- Holds the free end of a ball screw and takes the near end stop. One per slide, 1,000 a year.
- Positions are right and up from the screw's axis; depth runs inward from the slide's near end.
- Bearing: 26 outside, 8 wide, depth 5 to 13; must creep lengthwise as the screw warms.
- Base: seat 23.5 below, clear to depth 24; shoulder at −40.5; right rim at +27; M5 threads at −25.5 and +22, depth 9.
- Ball nut: six M5 cap screws on a 38 circle at 0, 45, 135, 180, 225 and 315°. They are tightened from outside, with this part fitted, by a 4 mm hex driver. Their heads stop at depth 23, and reach 16.4 in a crash.
- Bumper: M3 screw at (−30.5, +15), seated at depth 18; 2 kN.
- Sensor on the left flank: M3 at heights −4.5 and +14.5, depth 12.
- End plate: M4 at (−18.5, +10.5).

The bearing has to slide, so its seat is a plain 26 mm bore right through, with no shoulder. I mill the block from 6061-T6 plate, 18 mm thick to meet the bumper's seat. The bearing seat, the underside and the flank that meets the base's shoulder are cut in one holding, because together they set the screw's line.

Five 5 mm holes and an open groove on the right flank pass the driver to the nut's screws. A recess 4 mm deep takes their heads in a crash; without it metal would meet 4 mm sooner. The right foot is only 11.5 mm high, which keeps its screw's head under the driver.

The crash load tips the block: 2 kN × 38.5 mm over the 9 mm from screw to edge is 8.6 kN. The left M5 is only 5 mm to the side of the bumper's axis, so it may take nearly all of this and must be class 12.9. Lengthwise little but friction holds the block.

The part in CadQuery (millimetres):

```python
"""Idle block. The screw's axis lies at x = 20.5, z = 33, and y is the depth from the near end."""

import math
import cadquery as cq

PITCH = {3: 0.5, 4: 0.7, 5: 0.8, 12: 1.5}
CLEARANCE = {3: 3.4, 4: 4.5, 5: 5.5}  # ISO 273, medium
COUNTERBORE = {3: 6.5, 4: 8, 5: 9.5}
DRILL_POINT = 140
RUN_OUT = 3  # pitches of drilled hole under a blind thread
BREAK = 0.3  # chamfer on small mouths and on edges
LEAD_IN = 0.5  # chamfer on seats, pilots and shaft ends
SCREW_X = 20.5
SCREW_Z = 33
RAIL_Z = 13
SEAT_Z = 9.5
END_THREAD = 10
GUIDE_H = 30
DECK_T = 10
FLANGE_CIRCLE = 38
FLANGE_ANGLES = (0, 45, 135, 180, 225, 315)
TIP_D = 10
IDLE_BEARING = (TIP_D, 15.1, 22, 26)  # 6000-2RS, sealed on both sides
BLOCK_LEFT, BLOCK_RIGHT, BLOCK_TOP, FOOT_RIGHT = -20, 37.5, 56, 47
IDLE_T = 18
IDLE_FOOT_TOP = 21  # its screw's head stays under the driver of the nut's flange
FLANGE_ACCESS = 5  # five holes and a groove in the idle block pass that driver's 4 mm bit
HEAD_ROOM_R, HEAD_ROOM_DEPTH = 5.5, 4  # a recess takes the flange screws' heads while the bumper gives
IDLE_HOLD_X = -5
FOOT_X = 42.5
HOLD_SINK = 5
TOP_SCREW = (2, 43.5)  # M4 of the end plate
BUMPER_X = -10
BUMPER_THREAD = 6.5
SENSOR_Z, SENSOR_SPAN, SENSOR_BACK, SENSOR_THREAD = 38, 19, 7, 6  # M3 holes, SENSOR_BACK behind the beam
SENSOR_RUN_OUT = 2  # pitches under their threads, which leaves a wall to the bumper's
BEAM_OUT = 1  # the beam stands this far before its block's face
DECK_Z = RAIL_Z + GUIDE_H
BUMPER_AT = (BUMPER_X, DECK_Z + DECK_T / 2)
SENSOR_INSET = SENSOR_BACK - BEAM_OUT


def ring_of(x, y, d, angles):
    return [(x + d / 2 * math.cos(math.radians(a)), y + d / 2 * math.sin(math.radians(a))) for a in angles]


IDLE_HOLDS, IDLE_FOOT = [(IDLE_HOLD_X, IDLE_T / 2)], [(FOOT_X, IDLE_T / 2)]
NUT_HOLES = ring_of(SCREW_X, SCREW_Z, FLANGE_CIRCLE, FLANGE_ANGLES)
SENSOR_HEIGHTS = [SENSOR_Z + side * SENSOR_SPAN / 2 for side in (-1, 1)]
SENSOR_Y = IDLE_T - SENSOR_INSET
IDLE_OUTLINE = [
    (BLOCK_LEFT, SEAT_Z),
    (FOOT_RIGHT, SEAT_Z),
    (FOOT_RIGHT, IDLE_FOOT_TOP),
    (BLOCK_RIGHT, IDLE_FOOT_TOP),
    (BLOCK_RIGHT, BLOCK_TOP),
    (BLOCK_LEFT, BLOCK_TOP),
]

# Planes that face out of the block; their local axes are (x, z), (z, x), (z, y) and (x, y)
NEAR = cq.Workplane("XZ")
FAR = cq.Workplane("ZX", origin=(0, IDLE_T, 0))
LEFT = cq.Workplane("ZY", origin=(BLOCK_LEFT, 0, 0))
TOP = cq.Workplane("XY", origin=(0, 0, BLOCK_TOP))
FOOT = cq.Workplane("XY", origin=(0, 0, IDLE_FOOT_TOP))


def point_length(d):
    return d / 2 / math.tan(math.radians(DRILL_POINT / 2))


def turned(profile):
    """A cutter turned about z from points (radius, z), with its mouth at z = 0."""
    return cq.Workplane("XZ").polyline(profile).close().revolve(360, (0, 0), (0, 1)).val()


def bored(d, depth, lead_in=LEAD_IN):
    return turned([(0, 0), (d / 2 + lead_in, 0), (d / 2, -lead_in), (d / 2, -depth), (0, -depth)])


def tapped(m, depth, run_out=RUN_OUT):
    core = m - PITCH[m]
    drilled = depth + run_out * PITCH[m]
    return turned(
        [
            (0, 0),
            (m / 2 + BREAK, 0),
            (m / 2, -BREAK),
            (m / 2, -depth),
            (core / 2, -depth),
            (core / 2, -drilled),
            (0, -drilled - point_length(core)),
        ]
    )


def cut_holes(body, plane, spots, cutter):
    return body.copyWorkplane(plane).pushPoints(spots).cutEach(lambda loc: cutter.moved(loc), True)


block = cq.Workplane("XZ").polyline(IDLE_OUTLINE).close().extrude(-IDLE_T)
head_room = (
    cq.Workplane("XZ", origin=(0, IDLE_T, 0))
    .polyline(NUT_HOLES)
    .close()
    .offset2D(HEAD_ROOM_R)
    .extrude(HEAD_ROOM_DEPTH)
)
block = block.cut(head_room)

# the bearing floats in a plain H7 bore
block = block.copyWorkplane(NEAR).pushPoints([(SCREW_X, SCREW_Z)]).hole(IDLE_BEARING[3])
block = (
    block.edges()
    .filter(lambda e: e.geomType() == "CIRCLE" and abs(e.radius() - IDLE_BEARING[3] / 2) < 1e-4)
    .chamfer(LEAD_IN)
)

block = cut_holes(block, NEAR, NUT_HOLES, bored(FLANGE_ACCESS, IDLE_T, BREAK))
block = cut_holes(block, FAR, [BUMPER_AT[::-1]], tapped(3, BUMPER_THREAD))
block = cut_holes(block, NEAR, [TOP_SCREW], tapped(4, END_THREAD))

# Holes for the screws to the base, and a sensor's threads
block = block.copyWorkplane(TOP).pushPoints(IDLE_HOLDS).cboreHole(CLEARANCE[5], COUNTERBORE[5], HOLD_SINK)
block = block.copyWorkplane(FOOT).pushPoints(IDLE_FOOT).hole(CLEARANCE[5])
block = cut_holes(
    block, LEFT, [(z, SENSOR_Y) for z in SENSOR_HEIGHTS], tapped(3, SENSOR_THREAD, run_out=SENSOR_RUN_OUT)
)

result = block
```
